The front hand guides a circular saw by this grip, which spans the motor, and the saw hangs from a hook on its outer end. Origin: spindle axis in the blade's back face; x to the rear, y toward the motor, z up, in mm.

- Near seat: gear-case wall at y 27.5, two 4.2 mm tapping screws from the blade side at (x −19.5, z 93.5) and (−21.5, 104.5).
- Far seat: motor housing at y 141.5, two such screws from outside at (±12, 54).
- The motor below reaches z 64. A gloved hand must fit over it.
- Lean: 150 N down.
- Hook: 7.94 mm steel bar along x at y 161, z 84. It must turn a quarter and stay at either end. It has 3 mm cross pins, 16 long, at x −21.3 and 3.9; a 12 mm spring pulls it rearward with about 92 N, and hanging adds 60 N.
- Outdoors, with drops; 100,000 a year.

A bar with two legs, screwed down at both ends, carries the lean without a long cantilever. It is moulded in PA6-GF30, tough enough for drops and light.

The bar swells from 26 to 36 mm in diameter toward the outer end. That taper also lets one long core hollow it, leaving a wall of about 3 mm. Even at the narrow end, 150 N over a 99 mm span gives only 150 × 99 / 4 / 1,090 = 3.4 MPa, so the hand sets the size. The hand has about 98 mm between the legs and 67 mm above the motor.

The near leg is pocketed, with bosses for its screws. The far leg is a thin plate with a rim and cross ribs.

Two lugs on the far leg, at x −17 and 15, carry the hook, with room for its spring between them. The front lug has two crossed V notches. The spring draws the front pin into one or the other, and solid quarters between them stop the hook at each end. Hanging pulls the pin the same way, deeper into its notch.

The model, in FreeCAD:

```python
"""Top handle."""

import math

import FreeCAD as App
import Part
from FreeCAD import Vector

WALL_BACK = 27.5
NEAR_LEG = [(-34.5, 83.5, 4), (-2, 83.5, 4), (-18.3, 156.7, 11.5), (-42, 156.7, 11.5)]
NEAR_POCKETS = [[(-31.5, 87, 1), (-6.3, 87, 1), (-12.9, 117.7, 1), (-34.5, 115.7, 1)], [(-34.8, 118, 1.5), (-13.4, 120, 1.5), (-18.2, 142.4, 6), (-37.4, 142.4, 5)]]
BAR_TIP = [(-39, 144.7, 0.6), (-18.8, 144.7, 0.6), (-23.3, 153, 5), (-34.5, 153, 5)]
FAR_LEG = [(-22, 44, 6), (23, 44, 6), (27, 120, 8), (-21, 168.8, 16), (-49.5, 168.8, 17)]
BAR = [(42, (-28.9, 144.6), 13.1), (141, (-26.6, 148.3), 18.2)]
FOOT_Y, FAR_FACE = 141.5, 152
NEAR_SCREWS, FAR_SCREWS = [(-19.5, 93.5), (-21.5, 104.5)], [(-12, 54), (12, 54)]
HOOK = (161, 84)
HOOK_START = -27
HOOK_LUGS = (-17, 15)
HOOK_PINS = (-21.3, 3.9)
HOOK_LIFT = 1


def side(u, v, y):
    return Vector(u, y, v)


def across(u, v, x):
    return Vector(x, u, v)


def rectangle(u0, v0, u1, v1, radius=0):
    return [(u0, v0, radius), (u1, v0, radius), (u1, v1, radius), (u0, v1, radius)]


def outline(plane, at, corners, inset=0):
    """The wire through rounded corners (u, v, radius), counterclockwise, moved in by inset."""
    points = [Vector(u, v, 0) for u, v, _ in corners]
    rounds = []
    for i, (p, (_, _, r)) in enumerate(zip(points, corners)):
        a = (p - points[i - 1]).normalize()
        b = (points[(i + 1) % len(points)] - p).normalize()
        p = p + Vector(0, 0, 1).cross(a + b) * (inset / (1 + a.dot(b)))
        radius = max(r - inset, 0.3) if r else 0
        half = a.getAngle(b) / 2
        reach = radius * math.tan(half)
        middle = p + (b - a).normalize() * (radius * (1 / math.cos(half) - 1))
        rounds.append([plane(q.x, q.y, at) for q in (p - a * reach, middle, p + b * reach)])

    edges = []
    last = rounds[-1][2]
    for (start, middle, end), (_, _, r) in zip(rounds, corners):
        edges.append(Part.LineSegment(last, start).toShape())
        if r:
            edges.append(Part.Arc(start, middle, end).toShape())
        last = end
    return Part.Wire(edges)


def drafted(corners, plane, *levels):
    """A loft through one outline at several levels (place, inset)."""
    return Part.makeLoft([outline(plane, at, corners, inset) for at, inset in levels], True, True)


def prism(points, way):
    return Part.Face(Part.makePolygon(points + points[:1])).extrude(way)


def turned(origin, axis, start, end):
    """A cone about the axis between two steps (place, diameter)."""
    return Part.makeCone(start[1] / 2, end[1] / 2, end[0] - start[0], origin + axis * start[0], axis)


def bosses(places, start, end):
    """The same turned boss or hole along y at each place."""
    return [turned(Vector(x, 0, z), Vector(0, 1, 0), start, end) for x, z in places]


def handle_gap():
    """The room for the hand between the legs of the top handle."""
    corners = [(41.2, 0), (FOOT_Y + 0.55, 0), (FOOT_Y - 1.35, 180), (43.8, 180)]
    return prism([across(u, v, -70) for u, v in corners], Vector(120, 0, 0))


def bar(wall=0, start=0, end=0):
    (y0, p0, r0), (y1, p1, r1) = BAR
    wires = [
        Part.Wire([Part.Circle(Vector(p[0], y, p[1]), Vector(0, 1, 0), r - wall).toShape()])
        for y, p, r in ((y0 + start, p0, r0), (y1 + end, p1, r1))
    ]
    return Part.makeLoft(wires, True)


def bar_tip():
    """The end of the bar's hollow, in the head of the near leg."""
    return drafted(BAR_TIP, side, (WALL_BACK + 3, 0.25), (46, 0))


def hook_bore():
    return turned(Vector(0, *HOOK), Vector(1, 0, 0), (HOOK_START, 8.5), (HOOK_LUGS[1] + 4, 8.15))


def hook_seat():
    """Two V notches take the hook's cross pin, stowed and open; the quarters left standing are its stops. Stowed, the pin stands upright, so that an anvil reaches under it."""
    land = 1.5 - HOOK_LIFT
    tip = 1.5 * math.sqrt(2)
    vee = [(0, tip), (tip - land, land), (1.75, -4), (-1.75, -4), (land - tip, land)]
    seat = turned(Vector(0, 0, 0), Vector(0, 0, 1), (-3, 15.7), (3.5, 16))
    for plane, way in ((side, Vector(0, 18, 0)), (across, Vector(18, 0, 0))):
        seat = seat.cut(prism([plane(u, v, -9) for u, v in vee], way))
    for corner in (Vector(-9, 0, -4), Vector(0, -9, -4)):
        seat = seat.cut(Part.makeBox(9, 9, land + 4, corner))
    # x, y, z of the seat turn to y, z, x
    seat.Placement = App.Placement(Vector(HOOK_PINS[0], *HOOK), App.Rotation(Vector(1, 1, 1), 120))
    return seat


def hook_gap():
    """The way through the leg's rim for the slide that forms the notches."""
    y, z = HOOK
    return drafted([(FOOT_Y + 2.6, z - 8.6, 0), (y + 8.6, z - 8.6, 8.5), (y + 8.6, z + 8.6, 8.5), (FOOT_Y + 2.6, z + 8.6, 0)], across, (-50, -0.35), (HOOK_LUGS[0], 0))


y, z = HOOK
lug = drafted([(FOOT_Y + 1.5, z - 19.5, 0), (y + 9, z - 6.5, 8.5), (y + 9, z + 6.5, 8.5), (FOOT_Y + 1.5, z + 22, 0)], across, (-30, 0), (30, 0))

handle = (
    drafted(NEAR_LEG, side, (WALL_BACK, 1.8), (WALL_BACK + 1.5, 0.3), (45, 0))
    .fuse(drafted(FAR_LEG, side, (FOOT_Y - 2, 0), (FAR_FACE - 1, 0.25), (FAR_FACE, 1.2)))
    .cut(handle_gap())
    .fuse(bar())
)

# pockets, less their ribs and bosses
pockets = drafted(FAR_LEG, side, (FOOT_Y + 2.6, 3.1), (FAR_FACE, 2.9))
for pocket in NEAR_POCKETS:
    pockets = pockets.fuse(drafted(pocket, side, (WALL_BACK, 0), (40.3, 0.3)))
for boss in bosses(NEAR_SCREWS, (WALL_BACK, 8), (41, 8.5)):
    pockets = pockets.cut(boss)
for rib in (64, 83, 105, 127):
    pockets = pockets.cut(drafted(rectangle(-50, rib, 30, rib + 1.8), side, (FAR_FACE, 0), (FOOT_Y, -0.15)))
handle = handle.cut(pockets).cut(hook_gap())

for x in HOOK_LUGS:
    handle = handle.fuse(lug.common(drafted(rectangle(x - 1.8, z - 25, x + 1.8, z + 25), side, (FOOT_Y, -0.2), (y + 10, 0.1))))
handle = handle.fuse(hook_seat())

handle = handle.cut(bar(2.8, 2.2, 11.5)).cut(bar_tip()).cut(hook_bore())
for hole in bosses(NEAR_SCREWS, (WALL_BACK, 3.5), (39.5, 3.25)) + bosses(FAR_SCREWS, (FOOT_Y - 1, 4.6), (FOOT_Y + 4, 4.7)):
    handle = handle.cut(hole)

result = handle.removeSplitter()
Part.show(result)
```
